The iron core of a six-pole servo motor, 99 mm long, is built up from this part, which guides the flux of nine tooth-wound coils at 300 Hz. It is held by shrinkage in an aluminium bore of 63.00 mm, which outgrows the iron by 0.05 mm at 100 °C, and is clocked by 3 mm radial pins that reach in to 30 mm from the axis. Inside it runs a 30 mm rotor with about 0.95 T in the gap; a 1.9 mm winding needle must pass into each slot between two 0.25 mm paper liners, and end insulators locate in the core by 1.84 mm pegs 28 mm from the axis, one behind each tooth. Output is 4,000 cores a year.

Eddy loss grows with the square of sheet thickness, so at 300 Hz a 0.35 mm sheet has half the eddy loss of a 0.5 mm one. A core takes 283 of them, over 1.1 million a year, which is plainly work for a progressive die.

The bore is 31.2 mm for a 0.6 mm gap. A tooth collects flux from 10.9 mm of that bore, so at 6 mm wide it runs near 1.7 T; wider teeth would take copper space. Each tooth's flux splits in two behind it, so the back iron needs about 3 mm, and has 3.3 mm at its thinnest beside the slots.

The slot mouth is 2.6 mm: less two liners, 2.1 mm remains for the needle. The outside is 63.09 mm, so 0.04 mm of grip is left when hot.

The pin notch, 3.4 mm wide, lies behind a tooth, where the flux has already parted. The nine peg holes also take the stacking pins while the sheets are bonded.

The model, in build123d:

```python
"""Stator lamination."""

import math
from build123d import *

SHRINK = 0.09  # of the housing on the stator; it outgrows the iron by 0.05 at 100 C
STATOR_SHEET_T = 0.35
STATOR_D, STATOR_BORE, TEETH, STATOR_TURN = 63, 31.2, 9, 10
TOOTH_W, SHOE_BACK, SLOT_BACK, SLOT_FLOOR, SLOT_MOUTH, SLOT_CORNER = 6, 16.8, 27.2, 28.2, 2.6, 0.3
PEG_R = 28
PEG_D = 2
STATOR_NOTCH = (3.4, 29.8)
sin, cos, tan = (lambda a, f=f: f(math.radians(a)) for f in (math.sin, math.cos, math.tan))


def turned(point, angle):
    return (point[0] * cos(angle) - point[1] * sin(angle), point[0] * sin(angle) + point[1] * cos(angle), *point[2:])


def outline(points, plane=Plane.XY):
    """A flat polygon; a third number rounds its corner."""
    with BuildSketch(plane) as sketch:
        with BuildLine():
            Polyline(*[p[:2] for p in points], close=True)
        make_face()
        for x, y, radius in (p for p in points if len(p) > 2):
            fillet(sketch.vertices().sort_by_distance((x, y, 0))[0], radius)
    return sketch.sketch


HALF_PITCH = 180 / TEETH


def beside_slot_line(u, gap):
    """How far from a tooth's middle, at the distance u along it, one stands gap short of the slot's middle."""
    return u * tan(HALF_PITCH) - gap / cos(HALF_PITCH)


def slot_wall(inset, gap=SLOT_MOUTH):
    """Corners of a slot that lies along x, from one side of the gap between its shoes round to the other."""
    shoe, back, side = SHOE_BACK + inset, SLOT_BACK - inset, TOOTH_W / 2 + inset
    half = [turned(p, -HALF_PITCH) for p in ((shoe, beside_slot_line(shoe, gap / 2)), (shoe, side, SLOT_CORNER), (back, side, SLOT_CORNER), (back, slot_knee(inset)))]
    return both_sides(half)


def slot_knee(inset):
    """How far from a tooth's middle the slot's back meets its floor."""
    return (SLOT_FLOOR - inset - (SLOT_BACK - inset) * cos(HALF_PITCH)) / sin(HALF_PITCH)


def both_sides(half):
    return half + [(p[0], -p[1], *p[2:]) for p in half[::-1]]


def slot_corners():
    return [(STATOR_BORE / 2 - 1, -SLOT_MOUTH / 2), *slot_wall(0), (STATOR_BORE / 2 - 1, SLOT_MOUTH / 2)]


def notch_corners():
    """The notch for the pins, behind the top tooth."""
    half, floor, out = STATOR_NOTCH[0] / 2, STATOR_NOTCH[1], STATOR_D / 2 + 0.4
    return [turned(p, 90 - STATOR_TURN) for p in ((floor, -half, 0.2), (out, -half), (out, half), (floor, half, 0.2))]


with BuildPart() as sheet:
    with BuildSketch():
        Circle((STATOR_D + SHRINK) / 2)
        add(outline(notch_corners()), mode=Mode.SUBTRACT)
        Circle(STATOR_BORE / 2, mode=Mode.SUBTRACT)
        with PolarLocations(0, TEETH, start_angle=HALF_PITCH):
            add(outline(slot_corners()), mode=Mode.SUBTRACT)
        with PolarLocations(PEG_R, TEETH):  # for the stacking pins, then for the insulators' pegs
            Circle(PEG_D / 2, mode=Mode.SUBTRACT)
    extrude(amount=STATOR_SHEET_T)

result = sheet.part
```
